The lower end of a hardened gear arbor in a servo runs in this bearing, at 380 rpm and with up to 210 N sideways at stall. Taking the floor of the aluminium gear pocket as datum, the housing bore is 4.0 mm across and 3.7 mm deep; the arbor's ground journal is 2.485 mm and reaches 2.45 mm down, and its 3.5 mm shoulder turns 0.25 mm above the floor. The pocket leaves 2.9 mm of radius round the axis, play in the bearing may be 0.02 mm at most, grease is packed in at assembly, and 1,500 are made a year.

A ball bearing of this bore would be crushed by 210 N, and the surface speed is only 0.05 m/s, so a greased plain bush does the job. It is phosphor bronze, turned and reamed from bar.

The sleeve is 2.5 mm long, as deep as the journal reaches. Over about 2.45 mm of contact, 210 N gives 34 MPa. The outside is 4.02 mm, a press fit of 0.02 mm in the housing, with a 0.1 mm chamfer to start it.

Pressing closes the bore, so it is sized back to 2.5 mm with a pin afterwards, which leaves 0.015 mm of play. A flange 4.8 mm across and 0.2 mm thick stops the bush at the pocket's floor and serves as the thrust face for the arbor's shoulder, with 0.05 mm to spare.

CAD program (build123d, mm):

```python
"""Long bush."""

from build123d import *

SMALL_LEAD_IN = 0.05
BUSH_PRESS = 0.02
LONG_BUSH = (2.5, 4, 4.8, 2.5)
FLANGE_T = 0.2
BUSH_CHAMFER = 0.1
UP = (Align.CENTER, Align.CENTER, Align.MIN)


def rods(places, d, z0, z1):
    """Upright cylinders, to be given to add()."""
    return [Pos(x, y, z0) * Solid.make_cylinder(d / 2, z1 - z0) for x, y in places]


def turned(points):
    """The solid that a half section (radius, height) sweeps about z."""
    with BuildPart(mode=Mode.PRIVATE) as solid:
        with BuildSketch(Plane.XZ):
            Polygon(*dict.fromkeys((round(r, 6), round(z, 6)) for r, z in points), align=None)
        revolve(axis=Axis.Z)
    return solid.part


def seats(places, d, mouth, floor, lead_in):
    """Bores from the height mouth to the height floor, chamfered at the mouth."""
    into = lead_in if floor > mouth else -lead_in
    bore = turned([(0, mouth), (d / 2 + lead_in, mouth), (d / 2, mouth + into), (d / 2, floor), (0, floor)])
    return [Pos(x, y) * bore for x, y in places]


def bush(bore, outside, flange, length):
    """The flange stands on z = 0, the sleeve hangs below it."""
    with BuildPart() as sleeve:
        Cylinder(flange / 2, FLANGE_T, align=UP)
        add(rods([(0, 0)], outside + BUSH_PRESS, -length, 0))
        chamfer(sleeve.edges().group_by(Axis.Z)[0], BUSH_CHAMFER)
        add(seats([(0, 0)], bore, FLANGE_T, -length, SMALL_LEAD_IN), mode=Mode.SUBTRACT)
    return sleeve.part


result = bush(*LONG_BUSH)
```
